This is the bone between two drives in a humanoid's arm: the one that twists the upper arm and the one that bends the elbow. The same part should serve both arms. Datum: the elbow axis, x along it, z up the arm.

- Upper drive: its output is a plain 36 mm flange that ends at z 124.5, facing down. The part bears on that end, and reaches 1.5 mm up round it, to z 126. Five M4 screws and one 4 mm dowel sit on a 21 mm circle, 60° apart, with the dowel toward +x; the cable comes through the middle.
- Elbow drive: 68 mm in diameter, mounting face at x 24, its body toward -x. Eight M3 screws, evenly spaced on a 61.5 mm circle, the first 22.5° from the z axis; the output needs a 44 mm opening.
- Two cover halves are fixed with M2.5 screws at x 25, y ±7, z 92 and 110.
- The cable runs down the arm and must be tied on the way.
- Peak moment 50 N m, in any direction.
- 200 a year.

I join the two drives with a single beam beside the cable, since a closed tube would hide the screws. It is milled from aluminium 7075 and symmetrical front to back, so it fits either arm.

The beam is 11.5 mm thick and 24 mm wide at the top, and widens toward the elbow. Its weakest section is at the two 3.4 mm holes for the cable tie. With 17.2 mm of width left, a sideways 50 N m gives 50,000 / (17.2 x 11.5² / 6) = 132 MPa, far below the alloy's yield.

At the bottom the beam becomes a cup round the drive, with a 2.5 mm wall and a 5 mm floor. The wall stiffens the floor where the load enters from one side. The outer face runs out to the floor on a 20 mm radius.

The head plate is 7 mm thick, and 5.5 mm over the drive's flange, with its screw heads sunk from below. It is weaker than the beam: at the dowel hole 34.7 mm of width is left, and the sideways 50 N m gives 50,000 / (34.7 x 5.5² / 6) = 286 MPa. The alloy yields at about 500 MPa.

7.5 mm fillets join the head plate to the beam's two flanks, and a 3 mm fillet joins it to the beam's inner face, at x 13.5. A sharp corner there could double the 286 MPa to 572 MPa, past yield. With a 3 mm radius inside 5.5 mm of plate, the sum for a curved beam gives 1.5 times, or about 430 MPa. The sunk screw heads leave 4.4 mm for this fillet. It runs right across the head plate, which is 3.3 mm thicker from x 13.5 outward, so that no sharp corner is left beside the flanks either. The dowel hole comes within 1 mm of the beam's inner face, so it is drilled from above and on through the fillet, to z 118.

CAD program (build123d, mm):

```python
"""Elbow frame. The beam ends in a cup round the module, and runs out to the face of the cup's floor on a radius."""

import math
from types import SimpleNamespace
from build123d import *

HIP = (157, 8, 808)  # where the hip's pitch and roll axes cross
ANKLE_HEIGHT = 50
WAIST = (0, HIP[1], 1010)  # middle of the waist cross
SHOULDER = (210, -8, 1292)  # where the shoulder's pitch and roll axes cross
ELBOW = 132  # from the upper drive's mounting face down to the elbow axis
PITCH = {1.6: 0.35, 2: 0.4, 2.5: 0.45, 3: 0.5, 4: 0.7, 5: 0.8, 6: 1, 8: 1.25, 10: 1.5}
CLEAR = {1.6: 1.8, 2: 2.4, 2.5: 2.9, 3: 3.4, 4: 4.5, 5: 5.5, 6: 6.6}
SINK = {2: 4.4, 2.5: 5, 3: 6, 4: 7.6, 5: 9.5, 6: 11}
PILOT = 1.5  # depth of the recess that centres a bracket on an output flange
RUN_GAP = 1  # between the plate that holds a module and the bracket that it turns
RETAINER_LIP = 1
SPIGOT = 1.8
SUN_MESH, RING_MESH = 0.99, 0.995  # efficiency of one mesh of ground teeth
SHIELD_SCREWS = (0, 120, 240)
BOARD_POST, MAGNET_GAP = 3.5, 1.4  # from the driver's face to the end shield, and to the encoder rings
SMALL_DRIVER = SimpleNamespace(name="Small driver", d=47, bore=8, guide=5, screw_r=20, screw=2, pin_r=18.5, pin=1, rings=(15.5, 20, 24), sensors=(6.75, 11.7), poles=20, inner=-13, outer=15.5, socket=2, bridge=(8, 12.6, 16.6))


def module_size(**sizes):
    """A module's sizes, with the levels that follow from them."""
    m = SimpleNamespace(**sizes)
    sun, first, second = m.teeth
    fixed, turning = sun + 2 * first, sun + first + second
    inlet, rings = fixed / sun, fixed * second / (turning * first)
    m.ratio = round((1 + inlet) / (1 - rings), 2)
    m.efficiency = (1 + SUN_MESH * RING_MESH * inlet) / (1 - RING_MESH ** 2 * rings) / m.ratio  # with the power that circulates between the two rings
    m.sun, m.steps, m.fixed_ring, m.output_ring = sun * m.tooth, (first * m.tooth, second * m.tooth), fixed * m.tooth, turning * m.tooth  # pitch diameters
    m.rated, m.speed = m.torque * m.ratio * m.efficiency, 10 * math.floor(0.6 * m.rpm / m.ratio)
    m.out = m.plate + RUN_GAP  # where the driven bracket begins
    m.race = (m.bearing[0] + m.bearing[1]) / 2
    m.shrink = round(m.motor / 1100, 2)  # interference of the ring gear in the warmed housing
    m.front, m.shoulder = -RETAINER_LIP, -RETAINER_LIP - m.bearing[2]  # the output bearing's faces
    m.rollers, m.gear_hub = (m.front + m.shoulder) / 2, m.front - SPIGOT - 0.2
    m.gear_top = m.shoulder - 1
    m.gear_end = m.gear_top - m.gears
    m.mesh = round(m.gear_top - 2.2 - m.gears / 10 - m.face, 1)  # between the fixed ring gear and the output ring gear
    m.stack_top = m.gear_end - 8.5
    m.stack_end = m.stack_top - m.stack
    m.end = m.stack_end - 4.5  # rear face of the housing
    m.back = m.end - 3  # rear face of the end shield
    m.board = m.back - BOARD_POST
    m.magnets = m.board + MAGNET_GAP
    m.shield_spots = [polar((m.motor + m.d) / 4, a) for a in SHIELD_SCREWS]
    m.spots = [polar(m.out_circle / 2, 360 / (m.out_screws + 1) * k) for k in range(m.out_screws + 1)]  # the dowel, then the screws
    m.mounts = [polar(m.circle / 2, 360 / m.screws * (k + 0.5)) for k in range(m.screws)]
    m.retainer_spots = [polar(m.circle / 2, 720 / m.screws * k) for k in range(m.screws // 2)]
    m.flange_spots = [polar(m.out_circle / 2 + 0.5, 180 / len(m.spots) + a) for a in (0, 180)]
    return m


LIGHT = module_size(name="Light", d=68, plate=5, seat=1.5, screw=3, screws=8, circle=61.5, bearing=(30, 55, 10), flange=36, out_screw=4, out_screws=5, out_circle=21, dowel=4, gears=11, face=3.8, teeth=(31, 29, 27), tooth=0.6, planets=5,
                    motor=62, stack=11, winding=4.5, rim=1.8, gap=45, rotor_bore=35, ball=(12, 21, 5), tube=(6, 7), shield_screw=(1.6, 6), driver=SMALL_DRIVER, torque=0.57, rpm=4650, peak=50)
SMALL = module_size(name="Small", d=48, plate=4, seat=1.5, screw=2.5, screws=4, circle=42, bearing=(20, 36, 8), flange=25, out_screw=3, out_screws=3, out_circle=14, dowel=3, gears=7, face=1.9, teeth=(45, 21, 20), tooth=0.35, planets=6,
                    motor=40, stack=10, winding=3.6, rim=1.5, gap=25.5, rotor_bore=17, ball=(10, 19, 5), tube=(5, 6), shield_screw=(2, 6), driver=SMALL_DRIVER, torque=0.125, rpm=5000, peak=15)
CUT = Mode.SUBTRACT
X, Y, Z = Vector(1, 0, 0), Vector(0, 1, 0), Vector(0, 0, 1)
FAR = 400


def frame(origin, z, x=None):
    """A place whose z points along z and whose x along x."""
    return Location(Plane(Vector(origin), x_dir=x if x is not None else (Y if abs(Vector(z).X) > 0.99 else X - Vector(z) * Vector(z).X), z_dir=z))


def polar(radius, degrees, centre=(0, 0)):
    return centre[0] + radius * math.cos(math.radians(degrees)), centre[1] + radius * math.sin(math.radians(degrees))


def outline(*corners):
    """A polygon of corners (u, v), or (u, v, radius) where rounded."""
    runs = []
    for a, b, c in zip(corners[-1:] + corners[:-1], corners, corners[1:] + corners[:1]):
        p = Vector(b[:2])
        u, v = (Vector(a[:2]) - p).normalized(), (Vector(c[:2]) - p).normalized()
        r, half = b[2] if len(b) > 2 else 0, math.radians(u.get_angle(v)) / 2
        runs.append([p + u * (r / math.tan(half)), p + (u + v).normalized() * (r / math.sin(half) - r), p + v * (r / math.tan(half))] if r else [p])
    edges = []
    for run, after in zip(runs, runs[1:] + runs[:1]):
        edges += [Edge.make_three_point_arc(*run)] if len(run) > 1 else []
        edges += [Edge.make_line(run[-1], after[0])] if (run[-1] - after[0]).length > 1e-6 else []
    return Face(Wire(edges))


def belt(*wheels):
    """The outline that a belt takes round circles (u, v, radius), listed anticlockwise."""
    spans = []
    for a, b in zip(wheels, wheels[1:] + wheels[:1]):
        spans.append(math.degrees(math.atan2(b[1] - a[1], b[0] - a[0]) - math.acos((a[2] - b[2]) / math.dist(a[:2], b[:2]))))
    edges = []
    for a, b, on, off in zip(wheels, wheels[1:] + wheels[:1], spans[-1:] + spans[:-1], spans):
        if a[2]:
            edges.append(Edge.make_three_point_arc(*(polar(a[2], on + (off - on) % 360 * f, a) for f in (0, 0.5, 1))))
        edges.append(Edge.make_line(polar(a[2], off, a), polar(b[2], off, b)))
    return Face(Wire(edges))


def both_sides(*corners):
    """An outline that is symmetric about u = 0, from its right half."""
    return outline(*corners, *((-c[0], *c[1:]) for c in reversed(corners)))


def disc(d, u=0, v=0):
    return Face(Wire.make_circle(d / 2, Plane((u, v, 0))))


def blended(radius, *sketches):
    """Sketches joined into one, with its inside corners rounded for the cutter."""
    face = (sketches[0] + sketches[1:]).face()
    inside = lambda v: sum(face.is_inside(polar(0.2, a + 1, (v.X, v.Y))) for a in range(0, 360, 5)) > 37
    return face.fillet_2d(radius, [v for v in face.vertices() if inside(v)])


def prism(axis, sketch, a, b):
    """A sketch drawn out from a to b along "x" (sketch in y, z), "y" (x, z), "z" (x, y) or the z of a place."""
    if not isinstance(axis, str):
        return axis * prism("z", sketch, a, b)
    plane, way = {"x": (Plane.YZ, X), "y": (Plane.XZ, Y), "z": (Plane.XY, Z)}[axis]
    return Solid.extrude(Pos(way * a) * Location(plane) * sketch, way * (b - a))


def pad(axis, sketch, a, b, mode=Mode.ADD):
    add(prism(axis, sketch, a, b), mode=mode)


def pocket(axis, sketch, a, b):
    pad(axis, sketch, a, b, CUT)


def holes(places, d, a, b):
    """Round holes from a to b along the z of each place."""
    add([prism(place, disc(d), a, b) for place in places], mode=CUT)


def turned(*corners):
    """A body of revolution about z, from corners (diameter, z), or (diameter, z, chamfer)."""
    points = []
    for a, b, c in zip(corners[-1:] + corners[:-1], corners, corners[1:] + corners[:1]):
        p = Vector(b[0] / 2, 0, b[1])
        points += [p + (Vector(n[0] / 2, 0, n[1]) - p).normalized() * b[2] for n in (a, c)] if len(b) > 2 else [p]
    return Solid.revolve(Face(Wire.make_polygon(points)), 360, Axis.Z)


WAIST_DRIVE = frame((52, 0, 90), -X, -Y)
SHOULDER_PITCH_HUB = frame((-84, 0, 0), X, Y)
SHOULDER_PITCH_DRIVE = frame(Vector(SHOULDER) + SHOULDER_PITCH_HUB.position, X, -Y)
ARM_YAW_HUB = frame((0, 0, ELBOW), -Z, X)
ELBOW_DRIVE = frame((24, 0, 0), X, Z)
THIGH_HALF = 18
SHIN_HALF = 19
SOLE = 8
PLATE = 5
PELVIS_HALF = 50  # to the inner faces of its two plates
CHEST_HALF = 44  # from the shoulder axis to the chest plate and the back beam
CHEST_Y = SHOULDER[1] - CHEST_HALF - PLATE
SIDE_X = SHOULDER_PITCH_DRIVE.position.X + 2  # middle of the shoulder plates
SPINE_X = WAIST_DRIVE.position.X - 2
SPINE_HALF = 44
GILL = (116, 1192, 106)  # the upright vents beside the breast: x, z, height
POSTS = {
    "hip": [frame((-54.5, -33, 4), -Y), *(frame((-54.5, y, 33), Z) for y in (-12, 6))],
    "thigh front": [frame((13, -45.5, -45), X), frame((-THIGH_HALF, -58, -200), -X), frame((-THIGH_HALF, -48, -270), -X)],
    "thigh back": [frame((13, 45.5, -45), X), frame((-THIGH_HALF, 0, -200), -X), frame((THIGH_HALF, -5, -235), X)],
    "shin front": [frame((-SHIN_HALF, -54, -120), -X), frame((0, -20, -211), -Y)],
    "shin back": [frame((-SHIN_HALF, 6, -202), -X), frame((SHIN_HALF, 3, -275), X)],
    "toe": [frame((x * 33, -85, -ANKLE_HEIGHT + SOLE + 4), X * x) for x in (1, -1)],
    "heel": [frame((x * 30, 32, -ANKLE_HEIGHT + SOLE + 4), X * x) for x in (1, -1)],
    "shoulder back": [frame((-32, 44, z), Y) for z in (-13, 13)],
    "shoulder front": [frame((-58, -14, z * 27), Z * z) for z in (1, -1)],
    "upper arm front": [frame((36, -10, -44), X), frame((4, -10, -52), -X)],
    "upper arm back": [frame((48, 24, -50), X), frame((-8, 24, -50), -X)],
    "elbow front": [frame((25, -7, z), X) for z in (92, 110)],
    "elbow back": [frame((25, 7, z), X) for z in (92, 110)],
    "forearm front": [frame((31, -6.5, z), X) for z in (-86, -116)],
    "forearm back": [frame((31, 6.5, z), X) for z in (-86, -116)],
    "wrist fork front": [frame((31, -8, z), X) for z in (23, 36)],
    "wrist fork back": [frame((31, 8, z), X) for z in (23, 36)],
    "wrist front": [frame((-10, -6, -50), -X), frame((24, -5, -50), X)],
    "wrist back": [frame((-10, 8, -50), -X), frame((24, 6.5, -50), X)],
    "neck front": [frame((17, -5, z), X) for z in (-45, -56)],
    "neck back": [frame((17, 5, z), X) for z in (-45, -56)],
    "pelvis front": [frame((x, HIP[1] - PELVIS_HALF - PLATE / 2, 796), -Z) for x in (-36, 36)],
    "pelvis back": [frame((x, HIP[1] + PELVIS_HALF + PLATE, z), Y) for x, z in ((-40, 830), (40, 830), (0, 925))],
    "breast": [frame((x * GILL[0], CHEST_Y, GILL[1] + z * (GILL[2] / 2 + 9)), -Y) for x in (1, -1) for z in (1, -1)],
    "loin": [frame((x * (SIDE_X + 4), 20, 1190), X * x) for x in (1, -1)],
    "back": [frame((x * (SIDE_X + 4), 20, 1238), X * x) for x in (1, -1)],
    "belly": [frame((x * 92, CHEST_Y + PLATE / 2, z), X * x) for x in (1, -1) for z in (1048,)],
    "skirt": [frame((x * SPINE_X, WAIST[1] + SPINE_HALF, 1075), Y) for x in (1, -1)],
}
SMALL_POSTS = ("hip", "shoulder", "upper", "elbow", "forearm", "wrist", "neck", "belly", "pelvis")


def at_spots(spots):
    return [Pos(*spot) for spot in spots]


def tap_depths(d, length):
    """How deep a blind hole is tapped and drilled for a screw that enters by length."""
    return length + 1.5 * PITCH[d], length + 3.5 * PITCH[d]


def tapped(places, d, length):
    """Blind threads that go down from each place."""
    thread, drilled = tap_depths(d, length)
    core = d - PITCH[d]
    add([place * turned((0, 0), (d, 0), (d, -thread), (core, -thread), (core, -drilled), (0, -drilled - 0.3 * core)) for place in places], mode=CUT)


def seat(m, place, reach=0):
    """Cuts the seat for a module's housing: a pilot, room for the housing as far as reach, the hole for the flange, and sunk screw holes."""
    holes([place], m.d, -m.seat, 0)
    if reach:
        holes([place], m.d + 1, -reach, -m.seat)
    holes([place], math.ceil(m.race + 1), 0, m.plate)
    holes([place * spot for spot in at_spots(m.mounts)], CLEAR[m.screw], 0, m.plate)
    holes([place * spot for spot in at_spots(m.mounts)], SINK[m.screw], m.plate - m.screw, m.plate)


def out_seat(m):
    """Where the heads of the output screws bear."""
    return m.out + PILOT + m.out_screw / 2 - 0.5 * (m is not SMALL)


def hub_top(m):
    """The outer face of a bracket on a module's output."""
    return out_seat(m) + m.out_screw


def hub(m, place, top=None, slot=0, cable=True):
    """Cuts the face that bolts to a module's output: a pilot, the cable hole, sunk screw holes, and on +x the dowel hole and a groove for the cable."""
    top = top or hub_top(m)
    holes([place], m.flange, m.out, m.out + PILOT)
    if cable:
        holes([place], m.tube[0] + (1.5 if m is SMALL else 2.2 if m is LIGHT else 7), m.out, top)
    holes([place * Pos(*m.spots[0])], m.dowel + 0.02, m.out, top)
    holes([place * spot for spot in at_spots(m.spots[1:])], CLEAR[m.out_screw], m.out, top)
    holes([place * spot for spot in at_spots(m.spots[1:])], SINK[m.out_screw], out_seat(m), top)
    if slot:
        half = 2.4 if m.driver is SMALL_DRIVER else 4
        pocket(place, belt((0, 0, half), (slot, 0, half)), top - groove_depth(m), top)


def groove_depth(m):
    return hub_top(m) - m.out - 4


def tie_bridge(place, depth, span=8):
    """Two holes that a cable tie is led through."""
    holes([place * Pos(0, side * span / 2) for side in (1, -1)], CLEAR[3], -depth, 8)


def post_screw(cover):
    """A cover's screws: their size, their length, and the floor under their heads."""
    return (2.5, 6, 1.5) if cover.split()[0] in SMALL_POSTS else (3, 8, 2)


def cover_threads(*covers, through=0, at=Location()):
    for cover in covers:
        d, length, floor = post_screw(cover)
        places = [at.inverse() * post for post in POSTS[cover]]
        holes(places, d, -through, 0) if through else tapped(places, d, length - floor)


def flare(axis, centre, half, span, plate, z, radius):
    """Fillets where a web, drawn along axis, stands on a plate at z; a negative radius where it hangs under it."""
    end = z + 1.1 * radius
    web = Pos(centre, 0) * both_sides((half + 1.1 * abs(radius), z - radius / 10), (half + 1.1 * abs(radius), z), (half, z, abs(radius)), (half, end))
    add(prism(axis, web, *span) & prism("z", plate, z - 20, z + 20))


LIGHT_PLATE = LIGHT.d / 2 + 2.5  # radius of the plates that hold the shoulder's and the elbow's module

m, x, head = LIGHT, ELBOW_DRIVE.position.X, belt((0, 0, 22), (25, -12, 0), (25, 12, 0))
inner, outer, face = 13.5, 25, x + m.plate
with BuildPart() as part:
    pad("x", blended(8, disc(2 * LIGHT_PLATE), both_sides((17, 0), (17, 44, 50), (12, 69, 60), (12, ELBOW - m.out))), inner, face)
    pocket("y", outline((face + 5, LIGHT_PLATE - 6), (outer, LIGHT_PLATE + 12, 20), (outer, ELBOW), (face + 5, ELBOW)), -FAR, FAR)
    pad("z", head, ELBOW - hub_top(m), ELBOW - m.out)
    flare("y", inner + 20, 20, (-20, 20), head, ELBOW - hub_top(m), -3)  # along the beam's inner face, right across the plate, which it thickens by 3.3 over the beam
    flare("x", 0, 12, (inner, outer), head, ELBOW - hub_top(m) - 3.3, -7.5)
    hub(m, ARM_YAW_HUB, top=hub_top(m) + 1)  # the dowel hole goes on through the inner fillet
    seat(m, ELBOW_DRIVE)
    holes([ELBOW_DRIVE], m.d, inner - x, -m.seat)
    cover_threads("elbow front", "elbow back")
    tie_bridge(frame((inner, 0, 80), -X, Z), 12)

result = part.part
```
